At both ends of a stepper motor's stator, something must carry the coils' end turns clear of the iron. Use one design for both ends: 40,000 a year.

Datum: the stack's end face and the shaft's axis.
- Eight poles, 45° apart, necks 11 mm wide from 29 to 38 mm. The slot floors form an octagon, 38 mm to each flat.
- Film 0.25 mm thick lines each slot and stands 1.75 to 2.25 mm out.
- Strips 6 mm wide, 29.1 mm from the axis on each slot's midline, stand 6 mm out of the stack.
- Coils: 1.04 mm wire, wound under tension, up to 9.0 mm high. Tails rise at (28.6, −6.3) and (37.1, 12.4) mm from each pole's line.
- At one end a ring board rests at 9.3 mm. It has eight Ø2 holes at 39.6 mm radius, midway between poles.
- The end cover leaves an octagon of 39.3 mm to each flat at that height. Its ribs, 5.8 mm wide, come to 27 mm radius at each pole.

Insulation is class B, and the part gets varnished and baked.

One moulding has to locate itself, shape eight coils and carry a board, so it is injection moulded in flame-retardant PA6-GF30, stiff enough for wire tension.

An octagonal rim, 39 mm to the flats and about 1.3 mm thick, ties eight saddles together. Each saddle is 11.5 mm wide, the neck plus two films, with edges rounded to 1.15 mm so the wire bends without a kink. Its underside lies at 2.25 mm, level with the tallest film. Two feet, 1.3 mm wide, reach down between the films to the iron.

A lug enters each slot by 3 mm and centres the part. Inner cheeks stop the turns from sliding toward the shaft, and are set back at mid-pole to 27.7 mm for the cover's ribs. Grooves hold the start tails, and fingers hold the finish tails.

The rim's corners become posts with Ø1.8 mm pins, 2.6 mm high, for the board. The mould parts at the 2.25 mm plane, with feet and lugs on one side and the rest on the other.

The part in build123d (millimetres):

```python
"""End insulator. A rim with a saddle over each pole's end. It stands on feet between the liners' cuffs, and a lug in each slot locates it.
Cheeks hold the turns, grooves hold the tails, and posts with pins carry the board."""

from math import cos, radians, sin, tan
from build123d import *

DRAFT_PIN = 2
LEAD_IN = 0.3
POLES = 8
NECK_WIDTH = 11
SLOT_FLOOR = 38
SLOT_RADIUS = 1
LINER_THICK = 0.25
LINER_CUFF = 2
WEDGE_WIDTH = 6
WEDGE_PLAY = 0.1
DECK = LINER_CUFF + 0.25  # the insulator's underside clears the cuffs on a stack that is 0.5 short
SADDLE_WIDTH, SADDLE_THICK, SADDLE_RADIUS = NECK_WIDTH + 2 * LINER_THICK, 1.25, 1.15
FOOT_WIDTH, FOOT_PLAY = 1.3, 0.15
LUG_WIDTH, LUG_FROM, LUG_RADIUS, LUG_DEPTH, LUG_PLAY = 3.2, 38.4, 0.6, 3, 0.03
RIM_INNER, RIM_OUTER, RIM_RADIUS, RIM_HEIGHT = 37.65, 39, 8, 9.3
MOULD_DRAFT, MOULD_FILLET = 0.5, 0.35
CHEEK_FACE, CHEEK_BACK, CHEEK_FLAT, CHEEK_TIP = 29.1, 27.7, 6.8, 26.7
POST_FROM, FINGER_WIDTH = 36, 1.3
PIN_CIRCLE, PIN_D, PIN_HEIGHT, PIN_CHAMFER = 39.6, 1.8, 2.6, 0.4
WIRE_PITCH = 1.06
FIRST_ROW = 29.65
LAYER_TURNS = (7, 6, 7, 6, 7)  # 33 turns: 0.61 ohm and about 13 mH a phase
FIRST_LAYER = (SADDLE_WIDTH + WIRE_PITCH) / 2
START_TAIL = (FIRST_ROW - WIRE_PITCH, -FIRST_LAYER)
FINISH_TAIL = (FIRST_ROW + LAYER_TURNS[0] * WIRE_PITCH, 12.4)


def turned(point, degrees):
    """A point of the cross-section, turned about the shaft."""
    c, s = cos(radians(degrees)), sin(radians(degrees))
    return (point[0] * c - point[1] * s, point[0] * s + point[1] * c)


def slope(degrees):
    return tan(radians(degrees))


POLE_ANGLES = [k * 360 / POLES for k in range(POLES)]
HALF_POLE = 180 / POLES
UPRIGHT = (Align.CENTER, Align.CENTER, Align.MIN)


def outline(corners):
    """A sketch through corners (x, y, radius)."""
    with BuildSketch() as sketch:
        Polygon(*[(x, y) for x, y, _ in corners], align=None)
        for size in sorted({radius for _, _, radius in corners if radius}):
            spots = [Vector(x, y) for x, y, radius in corners if radius == size]
            fillet([v for v in sketch.vertices() if any((Vector(v) - spot).length < 1e-4 for spot in spots)], size)
    return sketch.sketch


def octagon(apothem, radius):
    return outline([(*turned((apothem / cos(radians(HALF_POLE)), 0), angle + HALF_POLE), radius) for angle in POLE_ANGLES])


def tapered_pin(diameter, length, draft=DRAFT_PIN):
    """A solid pin standing on z = 0, narrower toward its top."""
    with BuildPart() as pin:
        Cone(diameter / 2, diameter / 2 - length * slope(draft), length, align=UPRIGHT)
    return pin.part


def cheek_corners():
    """The cheek reaches from wedge to wedge. The start tail lies in its groove, and the turns close over it."""
    def end(u):
        return u * slope(HALF_POLE) - (WEDGE_WIDTH / 2 + WEDGE_PLAY) / cos(radians(HALF_POLE))

    half = [(CHEEK_FACE, end(CHEEK_FACE), MOULD_FILLET), (CHEEK_TIP, end(CHEEK_TIP), MOULD_FILLET), (CHEEK_BACK, CHEEK_FLAT / 2, 0)]
    floor, near, far = START_TAIL[0] - WIRE_PITCH / 2, START_TAIL[1] + WIRE_PITCH / 2, START_TAIL[1] - WIRE_PITCH / 2
    groove = [(CHEEK_FACE, far, 0), (floor, far, MOULD_FILLET), (floor, near, MOULD_FILLET), (CHEEK_FACE, near, 0)]
    return half + [(x, -y, radius) for x, y, radius in reversed(half)] + groove


def wall_from_deck(corners, height):
    """A drafted wall that stands on the insulator's parting plane, or hangs from it."""
    deck = Plane.XY.offset(DECK)
    with BuildPart() as wall:
        with BuildSketch(deck):
            add(outline(corners))
        extrude(amount=height)
        draft(wall.faces() - wall.faces().filter_by(Plane.XY), deck, MOULD_DRAFT if height > 0 else -MOULD_DRAFT)
    return wall.part


def saddle():
    """What covers one pole's end, and the finger behind which its finish tail is hooked."""
    start, end, side = (CHEEK_BACK + CHEEK_FACE) / 2, (RIM_INNER + RIM_OUTER) / 2, FINISH_TAIL[1] - WIRE_PITCH / 2
    finger = [(POST_FROM, side - FINGER_WIDTH, MOULD_FILLET), (end, side - FINGER_WIDTH, 0), (end, side, 0), (POST_FROM, side, MOULD_FILLET)]
    with BuildPart() as part:
        with BuildSketch(Plane.YZ.offset(start)) as bridge:
            with Locations((0, DECK)):
                Rectangle(SADDLE_WIDTH, SADDLE_THICK, align=(Align.CENTER, Align.MIN))
            fillet(bridge.vertices().group_by(Axis.Y)[-1], SADDLE_RADIUS)
        extrude(amount=end - start)
        for corners in (cheek_corners(), finger):
            add(wall_from_deck(corners, RIM_HEIGHT - DECK))
        with BuildSketch(Plane.XY.offset(DECK)):
            with Locations(*[((start + end) / 2, way * ((NECK_WIDTH - FOOT_WIDTH) / 2 - FOOT_PLAY)) for way in (1, -1)]):
                SlotOverall(end - start, FOOT_WIDTH)
        extrude(amount=-DECK, taper=4 * MOULD_DRAFT)
    return part.part


def corner_post():
    """It fills a corner of the rim. Its lug enters the slot inside the liner; its pin enters the board before the tails do."""
    side, wall, floor = FINISH_TAIL[1] + WIRE_PITCH / 2, (RIM_INNER + RIM_OUTER) / 2, SLOT_FLOOR - LINER_THICK - LUG_PLAY
    post = [(*turned((POST_FROM, side), -HALF_POLE), MOULD_FILLET), (*turned((wall, side), -HALF_POLE), 0), (*turned((wall, side + 2), -HALF_POLE), 0)]
    apex = floor / cos(radians(HALF_POLE))
    lug = [(LUG_FROM, -LUG_WIDTH / 2, LUG_RADIUS), (apex - LUG_WIDTH / 2 * slope(HALF_POLE), -LUG_WIDTH / 2, LUG_RADIUS)]
    with BuildPart() as part:
        add(wall_from_deck(post + [(x, -y, radius) for x, y, radius in reversed(post)], RIM_HEIGHT - DECK))
        add(wall_from_deck(lug + [(apex, 0, SLOT_RADIUS)] + [(x, -y, radius) for x, y, radius in reversed(lug)], -DECK - LUG_DEPTH))
        chamfer(part.edges().group_by(Axis.Z)[0], LEAD_IN)
        with Locations((PIN_CIRCLE, 0, RIM_HEIGHT)):
            add(tapered_pin(PIN_D, PIN_HEIGHT, MOULD_DRAFT))
        chamfer(part.edges().group_by(Axis.Z)[-1], PIN_CHAMFER)
    return part.part


with BuildPart() as insulator:
    with BuildSketch(Plane.XY.offset(DECK)):
        add(octagon(RIM_OUTER, RIM_RADIUS))
    extrude(amount=RIM_HEIGHT - DECK, taper=MOULD_DRAFT)
    with BuildSketch(Plane.XY.offset(RIM_HEIGHT)):
        add(octagon(RIM_INNER + (RIM_HEIGHT - DECK) * slope(MOULD_DRAFT), 1))
    extrude(amount=DECK - RIM_HEIGHT, taper=MOULD_DRAFT, mode=Mode.SUBTRACT)
    with PolarLocations(0, POLES):
        add(saddle())
    with PolarLocations(0, POLES, start_angle=HALF_POLE):
        add(corner_post())

result = insulator.part
```
